At the end of a robot's upper arm, this part encloses the elbow drive. 1,000 are needed each year.

Sizes in mm; z runs from the motor flange's seat toward the output, angles from the arm, anticlockwise seen from the output.

- Reducer, 142 across, in front of a 6 thick motor flange: twelve M5 on 132 from 0°, reaching z = -11; a 3 mm pin at 195°.
- Output seal 144 x 4.5, outermost. The forearm begins at z = 45.
- The motor unit, 104 across, enters from the output end.
- Cap at z = -125: 150, spigot 129.6, eight M3 on 141 from 22.5°, the one at 337.5° shifted to 331.5°.
- Arm, 130 across, at z = -50. Its spigot, 116 x 18, enters 104 from the joint axis, with 24 radial M5 threads 9 in, from 7.5°, and a 4 mm pin at 0°, toward the output.
- A rubber band 1.2 deep covers those screws.
- O-rings: 130 x 1.5 round the cap's spigot, in a step of this part; 112 x 1.5 in the end of the arm's spigot.
- Bending at the spigot: 700 N m. Sealed to IP54.

Low mass counts at the end of an arm, and the hollow is wider than its openings: 140 mm inside, 130 mm at the cap, 120 mm at the reducer's ledge. That calls for aluminium cast round a sand core. A356 in a gravity die allows 5 mm walls and can be heat treated.

The ledge is 12 mm thick, just more than the M5 screws' reach. The three ends are milled, as they set the seals and the axes.

The arm's socket is 116 mm H7, with 24 countersunk holes and a slot that lets the clocking pin in. Outside, the metal steps down to 127.6 mm for the band, which leaves a 5.8 mm ring. The holes take nearly half of it away, so 700 N m gives about 20 MPa there. Many small screws spread the clamping round a short spigot, whose friction has to hold the bending. Heads lie 0.3 mm deep, clear of the band.

The part in CadQuery (millimetres):

```python
"""Elbow housing. Here z = 0 lies 6 mm in front of the motor flange's seat, so the brief's z is 6 more; x points to the arm."""

import math
import cadquery as cq

LEAD = 0.5  # lead-in chamfer
GAP = 1  # between two links
ODD = 6  # degrees: one screw of a circle stands off its even place, so that the piece fits one way only
METRIC = {
    3: dict(pitch=0.5, drill=2.5, clear=3.4),
    5: dict(pitch=0.8, drill=4.2, clear=5.5),
}
FLAT_HEAD = 2.24  # ISO 10642: head over thread diameter
SUNK = 0.3  # a countersunk head lies this far under a curved face
POINT = 140  # drill point angle

barrel = 150
front = 94  # neck's axis to the rim
back = 82  # neck's axis to the top of the cap
wall = 5
ledge = 12  # the ring that the cartridge is screwed to
ledge_bore = 120
gear_d = 142
gear_circle = 132
gear_m = 5
spline_top = 42
output_seal = 4.5  # its width
carrier_flange = 6
cap_count = 8  # screws round the cap
GEAR_SCREWS = 12
PILOT = 3  # depth of the pilots on circular spline and cam
CARTRIDGE_HOLE = 3.1
SEAL_STEP = 1  # the output seal's shoulder
LIP, LIP_LENGTH = 10, 12  # inside the housing's cap end
GLAND = (2, 1.2)
CAP_HEIGHT = 7
CAP_RING = 9
BAND = 1.2

# levels along the axis
socket = spline_top - PILOT  # where the next link begins
rim = socket - GAP
neck = rim - front
end = neck - back + CAP_HEIGHT
seat = -carrier_flange
under = seat - ledge
lip_top = end + LIP_LENGTH
output_seal_d = gear_d + 2 * SEAL_STEP
cap_circle = barrel - CAP_RING

SOCKET_D, SOCKET_BORE, SOCKET_DEPTH = 130, 116, 18
SOCKET_ROW, SOCKET_M, SOCKET_COUNT = 9, 5, 24  # its screws
PIN_D = 4
PIN_OUT = 3
NECK_LENGTH, NECK_BLEND = 104, 10
CAP_THREAD = 7
throat = SOCKET_BORE - 8  # the cast opening behind the socket

BARREL_HALF = cq.Plane(origin=(0, 0, 0), xDir=(-1, 0, 0), normal=(0, 1, 0))
NECK_HALF = cq.Plane(origin=(NECK_LENGTH, 0, neck), xDir=(0, 0, -1), normal=(0, 1, 0))
# The end face of the neck: z inward, x toward the module's output
NECK_END = cq.Plane(origin=(NECK_LENGTH, 0, neck), xDir=(0, 0, 1), normal=(-1, 0, 0))
CAP_FACE = cq.Plane(origin=(0, 0, end), xDir=(1, 0, 0), normal=(0, 0, -1))


def turned(outline, half=BARREL_HALF):
    """A round piece from its half section of (r, z) corners."""
    return cq.Workplane(half).polyline(outline).close().revolve(360, (0, 0, 0), (0, 1, 0))


def drilled(d, depth, thread=0, thread_depth=0):
    """A blind hole with the drill's point, and its thread at the major diameter."""
    point = d / 2 / math.tan(math.radians(POINT / 2))
    mouth = [(d / 2, -thread_depth), (thread / 2, -thread_depth), (thread / 2, 0)] if thread else [(d / 2, 0)]
    return turned([(0, 0), (0, -depth - point), (d / 2, -depth), *mouth])


def tapped(m, depth):
    return drilled(METRIC[m]["drill"], depth + 2 * METRIC[m]["pitch"], m, depth)


def countersunk(m, depth, sunk=0):
    head, clear = FLAT_HEAD * m / 2 + sunk, METRIC[m]["clear"] / 2
    return turned([(0, sunk), (0, -depth), (clear, -depth), (clear, clear - head), (head + sunk, sunk)])


def housing_skin():
    """Barrel and neck, blended."""
    r = barrel / 2
    branch = (
        cq.Workplane(cq.Plane(origin=(0, 0, neck), xDir=(0, 0, 1), normal=(1, 0, 0)))
        .circle(SOCKET_D / 2)
        .extrude(NECK_LENGTH)
    )
    return (
        turned([(0, end), (r, end), (r, rim), (0, rim)])
        .union(branch)
        .edges("not (%CIRCLE or %LINE)")
        .fillet(NECK_BLEND)
    )


def neck_room():
    """The cast hollow of a neck, which narrows to the throat behind its seat."""
    wide, narrow = SOCKET_D / 2 - wall - 0.5, throat / 2
    step = SOCKET_DEPTH + 4
    return turned(
        [
            (0, step), (narrow - 1, step), (wide, step + wide - narrow + 1),
            (wide, NECK_LENGTH), (0, NECK_LENGTH),
        ],
        NECK_HALF,
    )


def housing_core():
    """The cast hollow."""
    r, inner, lip, mouth = barrel / 2, barrel / 2 - wall, barrel / 2 - LIP, gear_d / 2
    bottom, top = lip_top + LIP - wall + 1, under - 2
    slab = cq.Workplane("XY", origin=(0, 0, bottom)).rect(400, 400).extrude(top - bottom)
    opening = cq.Workplane(NECK_END).circle(throat / 2).extrude(NECK_LENGTH)
    hollow = turned([
        (0, end), (lip, end), (lip, lip_top), (inner, lip_top + LIP - wall),
        (inner, under - 1.2), (inner - 1.2, under), (ledge_bore / 2, under), (ledge_bore / 2, seat),
        (mouth, seat), (mouth, rim), (0, rim),
    ])
    return (
        neck_room()
        .intersect(slab)
        .union(opening)
        .cut(turned([(0, top), (r, top), (r, rim), (0, rim)]))  # the wall runs on round the reducer
        .union(hollow)
    )


lip, mouth = barrel / 2 - LIP, output_seal_d / 2
part = housing_skin().cut(housing_core())

# output seal and cap gland
part = part.cut(turned([
    (0, rim - output_seal), (mouth, rim - output_seal), (mouth, rim - LEAD), (mouth + LEAD, rim), (0, rim),
]))
part = part.cut(turned([
    (0, end), (lip + GLAND[0], end), (lip + GLAND[0], end + GLAND[1]), (0, end + GLAND[1]),
]))

# cartridge screws and pin
part = part.cut(
    cq.Workplane("XY", origin=(0, 0, seat))
    .polarArray(gear_circle / 2, 0, 360, GEAR_SCREWS)
    .circle(gear_m / 2)
    .extrude(-ledge)
)
pin_angle = math.radians(180 + 180 / GEAR_SCREWS)
part = part.cut(drilled(CARTRIDGE_HOLE, PIN_OUT + 1).translate(
    (gear_circle / 2 * math.cos(pin_angle), gear_circle / 2 * math.sin(pin_angle), seat)
))

# cap screws
cap_angles = [math.radians((k + 0.5) * 360 / cap_count + (ODD if k == 0 else 0)) for k in range(cap_count)]
cap_hole = tapped(3, CAP_THREAD).val()
part = part.cut(
    cq.Workplane(CAP_FACE)
    .pushPoints([(cap_circle / 2 * math.cos(a), cap_circle / 2 * math.sin(a)) for a in cap_angles])
    .eachpoint(lambda at: cap_hole.moved(at), True)
)

# socket
r = SOCKET_BORE / 2
part = part.cut(turned(
    [(0, 0), (r + LEAD, 0), (r, LEAD), (r, SOCKET_DEPTH), (0, SOCKET_DEPTH)], NECK_HALF
))
part = part.cut(  # step for the band
    cq.Workplane(NECK_END)
    .circle(SOCKET_D / 2 + 1)
    .circle(SOCKET_D / 2 - BAND)
    .extrude(SOCKET_DEPTH)
)
part = part.cut(  # slot for the clocking pin
    cq.Workplane(NECK_END)
    .center(SOCKET_D / 4, 0)
    .rect(SOCKET_D / 2, PIN_D + 0.1)
    .extrude(SOCKET_ROW + PIN_D / 2 + 0.5)
)
socket_hole = (
    countersunk(SOCKET_M, (SOCKET_D - SOCKET_BORE) / 2, SUNK)
    .rotate((0, 0, 0), (0, 1, 0), 90)
    .val()
)
part = part.cut(
    cq.Workplane(NECK_END)
    .workplane(offset=SOCKET_ROW)
    .polarArray(SOCKET_D / 2 - BAND, 180 / SOCKET_COUNT, 360, SOCKET_COUNT)
    .eachpoint(lambda at: socket_hole.moved(at), True)
)

result = part
```
